This part holds a small battery board inside the connector box of a robot's base.

- Datum: the inner face of the connector plate, which closes the box.
- The plate has two M3 threads, one above the other, 60 mm apart.
- The board is 50 × 92 mm with four holes on 43 × 78, and stands on 8 mm M3 spacers. Its long side is upright and it stands square to the plate. The carrier's back lies 17 mm to one side of the line of threads.
- Keep the board at least 10 mm off the plate, clear of screws and sockets.
- Free depth behind the plate: 70 mm where the board stands. On the threads' side, from 15 mm off the carrier's back, a motor leaves only 61 mm.
- The two cells on the board are changed with the plate drawn out, so they must face the open side.
- Load: the board's own weight and the shaking of a working robot. Dry, indoors. 300 a year.

The board stands square to the plate, so the simplest carrier is an angle: one sheet, one bend. I cut it by laser from 1.5 mm DC01 steel, tumble it so that no sharp edge meets a wire, and zinc plate it.

The long leg reaches 62 mm into the box and is 92 wide, as wide as the board. Its four 3.4 mm holes put the board between 12 and 62 mm from the plate, which keeps the 10 mm asked and stays inside the 70. With 1.5 mm of sheet, 8 of spacer and 1.6 of board, the board's face lies 11.1 mm from the carrier's back, so its end passes 3.9 mm beside the motor.

The short leg is 24 mm high and lies flat on the plate. Its two holes are 17 mm up and 60 apart, clear of the bend's 1.5 mm inner radius. It runs the full width, which makes the joint stiff against shaking with only two screws.

Both legs turn to the board's side, so the cells face the open middle of the box. The carrier is screwed on first and the board follows.

The part in build123d (millimetres):

```python
"""Board carrier. Its foot lies on the connector plate at x = 0, and x runs into the box.

In the robot y is upright, and z points from the carrier's back to the board.
"""

from build123d import *

CENTRE = (0, 0)
CLEAR = {3: 3.4, 4: 4.5, 5: 5.5, 6: 6.6, 8: 9}
BOARD = (50, 92)
BOARD_HOLES = (43, 78)
CARRIER_Y, CARRIER_Z, CARRIER_SCREWS, CARRIER_REACH, CARRIER_FOOT = -45, 89, 60, 62, 24
SHEET = 1.5


def facing(at, out, x=(1, 0, 0)):
    """A place whose z points out of the work."""
    return Location(Plane(at, x, out))


def ahead(x, yz=CENTRE):
    return facing((x, *yz), (-1, 0, 0), (0, 1, 0))


def spread(place, points):
    return [place * Pos(*point) for point in points]


def corners(w, h):
    return [(a * w / 2, b * h / 2) for a in (1, -1) for b in (1, -1)]


BOARD_MIDDLE = Pos(CARRIER_REACH - BOARD[0] / 2, 0, SHEET)
CARRIER_HOLES = [(CARRIER_Y + CARRIER_FOOT - 7, CARRIER_Z + s * CARRIER_SCREWS / 2) for s in (1, -1)]


def angle_section(back, foot, height):
    """A strip that lies from -back to foot and is bent up there, at a radius of its thickness."""
    face = Face(Wire.make_polygon([(-back, 0), (foot + SHEET, 0), (foot + SHEET, height), (foot, height), (foot, SHEET), (-back, SHEET)]))
    for corner, r in (((foot + SHEET, 0, 0), 2 * SHEET), ((foot, SHEET, 0), SHEET)):
        face = face.fillet_2d(r, [face.vertices().sort_by_distance(corner)[0]])
    return Plane.XZ * face


with BuildPart() as carrier:
    extrude(angle_section(CARRIER_REACH, -SHEET, CARRIER_FOOT).mirror(Plane.YZ), amount=BOARD[1] / 2, both=True)
    with Locations(spread(BOARD_MIDDLE, corners(*BOARD_HOLES))):
        Hole(CLEAR[3] / 2)
    with Locations([ahead(0, (z - CARRIER_Z, y - CARRIER_Y)) for y, z in CARRIER_HOLES]):
        Hole(CLEAR[3] / 2, 2 * SHEET)

result = carrier.part
```
